Design the pad under a robot's aluminium foot. The robot hangs from a stand, so the pad carries no weight; it softens a touch on the deck or on a person's shoe.

The foot's underside is flat. Four M4 countersunk screws, which hold the foot to its bracket, lie flush in it, 10 mm to each side of the middle, at 38 and 58 mm ahead of the ankle. Its outline is a smooth closed curve, alike on both sides, from 64 mm behind the ankle to 164 mm ahead. Half widths are 30 mm at 58 behind, 47 at 32 behind, 48 at 10 ahead, 41 at 52, 49 at 98, 47 at 140 and 28 at 160. The pad should cover all of it.

The underside is 937 mm below the hip and 23 mm above the deck. When the straight leg swings, the toe must stay at least 5 mm clear. A stalled toe can press with 220 N. Indoors; 20 a year.

The swinging toe limits the thickness. With 3 mm of pad, the toe is √(940² + 164²) = 954.2 mm from the hip. The deck is 960 mm away, so 5.8 mm remain. With 4 mm of pad only 4.8 mm would remain, which is too little.

Within 3 mm, rubber gives the softest edge and grips the deck if the toe does touch. The pad follows the foot's outline exactly: a smaller one would leave a metal rim to strike first, and a larger one would have a loose edge that peels.

It is flat and has no holes, so it is laser-cut from sheet. That needs no tool for 20 a year, and the curve costs no extra work. The whole upper face is there for the adhesive, and the pad has no left or right. It covers the foot's four screws, so it must be peeled off before they can be undone.

The model, in build123d:

```python
"""Sole. Its lower face is z = 0, the origin lies under the ankle, and the toe points to -y."""

from build123d import *

SOLE_T = 3
FOOT_OUTLINE = [(0, 64), (30, 58), (47, 32), (48, -10), (41, -52), (49, -98), (47, -140), (28, -160), (0, -164)]  # one half, heel to toe


def prism(face, axis, start, end, mode=Mode.ADD):
    """Extrudes a face drawn in (y, z), (x, z) or (x, y) along axis "x", "y" or "z"."""
    plane, way = {"x": (Plane.YZ.offset(start), (1, 0, 0)), "y": (Plane.XZ.offset(-start), (0, 1, 0)), "z": (Plane.XY.offset(start), (0, 0, 1))}[axis]
    extrude(plane * face, amount=end - start, dir=way, mode=mode)


def footprint():
    points = FOOT_OUTLINE + [(-x, y) for x, y in FOOT_OUTLINE[-2:0:-1]]
    return Face(Wire([Edge.make_spline([Vector(*p) for p in points[::-1]], periodic=True)]))


with BuildPart() as sole:
    prism(footprint(), "z", 0, SOLE_T)

result = sole.part
```
